Each motor of a small drone needs a mount that spreads its loads into a soft body of grown composite. Datum: motor axis at the body's seam, z up, mm.

- Motor: can Ø8 × 20, front face at z 8, Ø3 nose, Ø1 shaft upward, two 0.8 mm leads from the rear. It must come out by hand for replacement.
- Propeller hub: Ø3.2 neck down to z 8.9, underside at z 10.
- Body: halves 1.6 apart round the axis, Ø27 outside. Upper opening Ø12.6 at z 5, to be centred. Lower bowl Ø19, narrowing to Ø10.9 at z −12.6 and Ø10.6 at −15.
- Channels 5 wide, 3 deep in both halves run toward +x and +y, centred 1.5 inside the axis lines. The body is strapped shut 18.5 out; the leads leave by one channel and need holding.
- Loads: thrust 0.31 N, torque 4.9 mN m, knock on the shaft 26 N downward.
- Downwash must cool the can.
- 80 a year, no mould money.

Eighty a year without a mould points to printed PA12, which is also springy enough to grip the can. Four legs, 3 mm wide, have a seat reamed to 7.8 mm, so an 8 mm can goes in under a thumb and stays tight. Air passes between them. A relief of 8.2 mm frees the closed top, where nothing could spring.

Thrust seats the can against a lip at z 8. A 26 N knock the other way could push it out, so two legs run on to z −14.2 and carry a hole for a 1 mm cross pin, 0.1 mm below the can. The narrowing body keeps a 10 mm pin in.

A ring 26.5 mm across and 1.6 mm thick spreads the load between the halves. Two arms reach 21 mm out, under the straps, and take the torque with about 0.25 N. They stand 0.5 mm proud of the channel depth and bite into the composite. Each arm has a 1.8 mm groove underneath; one of the two takes the leads, which a dab of silicone fixes. Noses 12.2 mm across centre the upper opening.

The part in FreeCAD (millimetres):

```python
"""Motor holder. Origin on the motor's axis at the seam; the arms point to +x and +y, and the legs stand between them."""

import math

import FreeCAD as App
import Part
from FreeCAD import Vector

PITCH = 80
POD_AT = PITCH / 2
BODY = 89  # across the drone's square frame
RAIL_W = 12  # the frame's sides, which hold the channels
RAIL_AT = (BODY - RAIL_W) / 2
OPENING_D = 12
POD_GAP = 1.6
CHANNEL_H = 3
MOTOR_D, MOTOR_L = 8, 20
MOTOR_Z = 8  # the can's front face
HOLDER_D, HOLDER_SHOULDER = 10.6, 7
HOLDER_TOP_D, HOLDER_LIP, HOLDER_TOP_R = 9.8, 1, 1
HOLDER_EYE_D = 4.4
HOLDER_BORE = MOTOR_D - 0.2  # only the legs grip the can, so a thumb pushes it in and it stays tight when warm
HOLDER_LEAD_IN, HOLDER_LEAD_L = 0.4, 1.5  # taper for the can, at the long legs' ends
RELIEF_D, RELIEF_H = 8.2, 4.5  # frees the closed cup and the legs' roots from the can
LEG_W, LEG_TOP, LEG_D = 3, 5.5, 10.1  # the downwash passes between the legs, along the bare can
SHORT_LEG, LONG_LEG = 2, 14.2  # below the seam; the long pair carries the keeper pin
PIN_D = 1
PIN_PLAY = 0.1
PIN_TURN = -45  # from the holder's +x arm
PIN_Z = MOTOR_Z - MOTOR_L - PIN_PLAY - PIN_D / 2
PILOT_D, PILOT_Z = 12.2, 5  # noses on the legs centre the upper shell's opening
FLANGE_D, FLANGE_W, SPOKE_W = 26.5, 1.2, 2  # ring that spreads the motor's load over the body
ARM_ROOT, ARM_L, ARM_W, ARM_RIB = 12, 21, 4.2, 1.2  # arms in the channels, out to the ties
ARM_BITE = 0.5  # rib and grip sink into the shells, which takes up the scatter of print and mould
SPIKE_D, SPIKE_TIP, SPIKE_H, SPIKE_AT = 1.8, 0.9, 0.8, 11  # do the same on the outer spokes
GRIP_L, GRIP_W = 3, 1.8  # groove for the motor leads
LEAD_IN = 0.3
PIN_AXIS = Vector(math.cos(math.radians(PIN_TURN)), math.sin(math.radians(PIN_TURN)), 0)  # in the holder
ORIGIN, UP = Vector(0, 0, 0), Vector(0, 0, 1)


def bar(length, width, bottom, height, turn):
    """A bar centred on the motor's axis and turned about it."""
    box = Part.makeBox(length, width, height, Vector(-length / 2, -width / 2, bottom))
    return box.rotated(ORIGIN, UP, turn)


top, flange = MOTOR_Z + HOLDER_LIP, POD_GAP / 2
leg, pilot, ring = LEG_D / 2, PILOT_D / 2, FLANGE_D / 2 - FLANGE_W

round_x, round_z = HOLDER_TOP_D / 2 - HOLDER_TOP_R, top - HOLDER_TOP_R
section = Part.makePolygon([Vector(x, 0, z) for x, z in (
    (round_x, top), (0, top), (0, -LONG_LEG), (leg - LEAD_IN, -LONG_LEG), (leg, LEAD_IN - LONG_LEG),
    (leg, PILOT_Z - 1.5), (pilot, PILOT_Z - 0.5), (pilot, PILOT_Z), (HOLDER_D / 2, LEG_TOP),
    (HOLDER_D / 2, HOLDER_SHOULDER - LEAD_IN), (HOLDER_TOP_D / 2, HOLDER_SHOULDER), (HOLDER_TOP_D / 2, round_z))])
diagonal = HOLDER_TOP_R * math.sqrt(0.5)
rounding = Part.Arc(
    Vector(HOLDER_TOP_D / 2, 0, round_z),
    Vector(round_x + diagonal, 0, round_z + diagonal),
    Vector(round_x, 0, top)).toShape()
holder = Part.Face(Part.Wire(section.Edges + [rounding])).revolve(ORIGIN, UP, 360)

# four vents, which leave the legs
vents = Part.makeCylinder(ring, LEG_TOP + LONG_LEG, Vector(0, 0, -LONG_LEG))
for turn in (PIN_TURN, PIN_TURN + 90):
    vents = vents.cut(bar(FLANGE_D, LEG_W, -LONG_LEG - 1, LEG_TOP + LONG_LEG + 2, turn))
holder = holder.cut(vents)
holder = holder.cut(bar(FLANGE_D, LEG_W + 1, -SHORT_LEG - LONG_LEG, LONG_LEG, PIN_TURN + 90))

rim = Part.makeCylinder(FLANGE_D / 2, 2 * flange, Vector(0, 0, -flange))
rim = rim.cut(Part.makeCylinder(ring, 2 * flange, Vector(0, 0, -flange)))
spokes = [bar(FLANGE_D - FLANGE_W, SPOKE_W, -flange, 2 * flange, turn) for turn in (PIN_TURN, PIN_TURN + 90)]

spikes = []
for side in (1, -1):
    for turn in (PIN_TURN + 180, PIN_TURN + 270, PIN_TURN + 360):
        angle = math.radians(turn)
        foot = Vector(SPIKE_AT * math.cos(angle), SPIKE_AT * math.sin(angle), side * flange)
        spikes.append(Part.makeCone(SPIKE_D / 2, SPIKE_TIP / 2, SPIKE_H, foot, Vector(0, 0, side)))

beside, reach = POD_AT - RAIL_AT, CHANNEL_H + ARM_BITE
rib = Part.Face(Part.makePolygon([Vector(x, beside - ARM_RIB / 2, z) for x, z in (
    (ARM_ROOT, -flange), (ARM_L, -flange), (ARM_L, reach), (ARM_L - GRIP_L, reach), (ARM_ROOT, flange),
    (ARM_ROOT, -flange))])).extrude(Vector(0, ARM_RIB, 0))
half = [
    (ARM_W / 2, 0), (ARM_W / 2, LEAD_IN - reach), (ARM_W / 2 - LEAD_IN, -reach),
    (GRIP_W / 2 + LEAD_IN, -reach), (GRIP_W / 2, LEAD_IN - reach), (GRIP_W / 2, -flange)]
outline = half + [(-y, z) for y, z in reversed(half)] + half[:1]
grip = Part.Face(Part.makePolygon([Vector(ARM_L - GRIP_L, beside + y, z) for y, z in outline]))
arm = rib.fuse(grip.extrude(Vector(GRIP_L, 0, 0))).removeSplitter()

holder = holder.multiFuse([rim] + spokes + spikes + [arm, arm.mirror(ORIGIN, Vector(1, -1, 0))]).removeSplitter()

bottom = Vector(0, 0, -LONG_LEG)
for tool in (
    Part.makeCylinder(HOLDER_BORE / 2, LONG_LEG + MOTOR_Z, bottom),
    Part.makeCone(HOLDER_BORE / 2 + HOLDER_LEAD_IN, HOLDER_BORE / 2, HOLDER_LEAD_L, bottom),
    Part.makeCylinder(RELIEF_D / 2, RELIEF_H, Vector(0, 0, MOTOR_Z - RELIEF_H)),
    Part.makeCylinder(HOLDER_EYE_D / 2, top),
    Part.makeCylinder(PIN_D / 2, OPENING_D, Vector(0, 0, PIN_Z) - PIN_AXIS * (OPENING_D / 2), PIN_AXIS),
):
    holder = holder.cut(tool)

result = holder.removeSplitter()
Part.show(result)
```
